- Joins a column to the flat plate that carries it along a slide, and supports the column's vertical lift screw.
- Datum: the lift screw's axis, at the column's lower end; z up.
- Carrying plate below: 166 x 192, its middle at x −11, with M6 threads at x −82 and 60, y ±84. These screws are fitted last, from above.
- Column: front face at x −17, M5 threads in its end at x −11 and 35, y ±60.
- A small cleat stands on top, with M3 threads at x −28, y ±30.
- Lift screw bearing: 10 x 22 x 6, upper face at z 0, inner ring 13.8 outside. It takes the screw's thrust.
- Load: a 12 kg head, its weight acting about 110 mm toward −x and 90 mm to one side.
- Indoors, dusty; 300 a year.

The column and the cleat are screwed up from below, and the plate must then lie flat on its carrier. So the four M5 and two M3 holes are countersunk underneath, and the four M6 holes on top, where a key reaches them beside the column.

The load is light. The lift screw brings the head's 118 N down to its bearing, so the column takes only the tilting moment, 118 N x 110 mm. Its rear screws, 52 mm behind its front edge, take about 125 N each, and up to 90 N more on the side away from the weight. The bearing sets the thickness instead: 8 mm takes its 6 mm seat and leaves a 2 mm lip. The lip's hole is 17 mm, so it supports the outer ring and clears the inner one.

The plate matches its carrier at 166 x 192, with 3 mm chamfers on the upright corners. 6061 in stock thickness needs only sawing, edge milling, drilling and a bored seat. It is anodised, with the bearing seat masked.

The model, in CadQuery:

```python
"""Foot plate."""

import cadquery as cq

SIDES = (-1, 1)
CLEAR = {3: 3.4, 4: 4.5, 5: 5.5, 6: 6.6}
SINK = 2.24  # ISO 10642 head, in diameters


def grid(dx, dy, x=0, y=0):
    return [(x + i * dx / 2, y + j * dy / 2) for i in SIDES for j in SIDES]


SMALL_BEARING = (10, 22, 6)
PLATE_X = 453
PLATE_L = 166
PLATE_W = 192
FOOT_T = 8
PLATE_INSET = 12
COLUMN_X = 464
COLUMN_W = 134
COLUMN_FRONT = -17
COLUMN_BACK = 42
FACE_X = -34
FACE_T = 2.5
CLEAT_T = 7
SEAT_THROAT = 17
COLUMN_PORTS = [(x, s * (COLUMN_W / 2 - 7)) for x in (COLUMN_FRONT + 6, COLUMN_BACK - 7) for s in SIDES]
CLEAT_HOLES = [(FACE_X + FACE_T + CLEAT_T / 2, s * 30) for s in SIDES]

shift = PLATE_X - COLUMN_X
PLATE_HOLES = grid(PLATE_L - 2 * PLATE_INSET, PLATE_W - 2 * PLATE_INSET, shift)

plate = (
    cq.Workplane("XY")
    .center(shift, 0)
    .box(PLATE_L, PLATE_W, FOOT_T, centered=(True, True, False))
    .translate((0, 0, -FOOT_T))
    .edges("|Z")
    .chamfer(3)
)

# Top face: fixing holes and the bearing seat
plate = (
    plate.faces(">Z")
    .workplane(origin=(0, 0, 0))
    .pushPoints(PLATE_HOLES)
    .cskHole(CLEAR[6], SINK * 6, 90)
    .faces(">Z")
    .workplane(origin=(0, 0, 0))
    .cboreHole(SEAT_THROAT, SMALL_BEARING[1], SMALL_BEARING[2])
)

# Underside: column and cleat screws
plate = (
    plate.faces("<Z")
    .workplane(origin=(0, 0, 0))
    .pushPoints(COLUMN_PORTS)
    .cskHole(CLEAR[5], SINK * 5, 90)
    .faces("<Z")
    .workplane(origin=(0, 0, 0))
    .pushPoints(CLEAT_HOLES)
    .cskHole(CLEAR[3], SINK * 3, 90)
)

result = plate
```
